Two covers stand against the flat back plate of an exoskeleton's power pack, and rain and hose water must not creep in under their rims. Heights are from the hip axis, widths from the middle. The lower cover is 290 mm wide from z = 108 to 398, the upper one 214 mm wide from z = 400 to 568, both with 3 mm walls. Feet on the lower cover and on the upper one's ears hold the rims 1 mm off the plate. The lower cover's feet are 8 mm across, at 137 mm each side, z = 216 and 388, and need bare plate. A separate panel closes the lower cover's underside. Where the covers meet, both have a notch for the battery's leads, 44 mm wide and reaching 24 mm out from the plate. A foam seal of its own lies in the 2 mm between the covers, runs round the notch and ends at the plate's gasket. The plate's gasket must survive covers being taken off often. One per pack, 20 a year.

One frame of foam for both covers is easier to place than two, and can't leave a gap at the seam between them. It is cut from 1.5 mm sheet and glued to the plate, so it stays put when a cover comes off. The covers' feet squeeze it to 1 mm, however hard the screws are turned.

The strips along the outer rims are 5 mm wide under 3 mm walls, 1 mm more on each side, which forgives a cover that sits slightly off. Beside the lower cover their inner edges are 141 mm from the middle, just where its feet end. Straight edges would leave no clearance: a leg laid slightly inward, or a cover slightly off, would put foam under a foot, which then no longer sets the squeeze. So the inner edges have a notch at each of the four feet, 1 mm deep and 12 mm long; the 4 mm left there still lie under the whole wall.

Where the covers meet, a 10 mm bar from z = 394 to 404 seals both rims against the plate and runs across the 2 mm between them. It doesn't close that slot, which would let water in through the notch; the covers' own seal does, and its ends meet the bar. At the bottom the frame is open, because the panel closes that side. The two free legs are floppy and have to be laid along a line when glued.

The model, in CadQuery:

```python
"""Cover gasket. Between the plate and the rims of both covers. Drawn lying flat: x is the width from the middle, y the height from the hip axis, and z the thickness"""

import cadquery as cq

FOAM_T = 1.5
COVER_WALL = 3
LOWER_W = 290
LOWER_Z = (108, 398)
UPPER_W = 214
UPPER_Z = (400, 568)
GASKET_W = 5
FOOT_Z = (216, 388)  # heights of the lower cover's feet, which need bare plate
NOTCH_DEEP, NOTCH_L = 1, 12  # in the strips' inner edges, beside those feet


def rectangle(x, y0, y1):
    """A piece of sheet from -x to x and y0 to y1, about its middle plane."""
    return cq.Workplane("XY", origin=(0, (y0 + y1) / 2, 0)).box(2 * x, y1 - y0, FOAM_T)


out = (GASKET_W - COVER_WALL) / 2
lower, upper, low, seam, top = LOWER_W / 2 + out, UPPER_W / 2 + out, LOWER_Z[0] + COVER_WALL, LOWER_Z[1] + out, UPPER_Z[1] + out

result = (
    rectangle(lower, low, seam).edges("|Z and >Y").fillet(3)
    .union(rectangle(upper, seam, top).edges("|Z and >Y").fillet(3))
    .cut(rectangle(lower - GASKET_W, 0, seam - GASKET_W))
    .cut(rectangle(upper - GASKET_W, UPPER_Z[0] + GASKET_W - out, top - GASKET_W))
)
for z in FOOT_Z:
    result = result.cut(rectangle(lower - GASKET_W + NOTCH_DEEP, z - NOTCH_L / 2, z + NOTCH_L / 2))  # each notches both legs
```
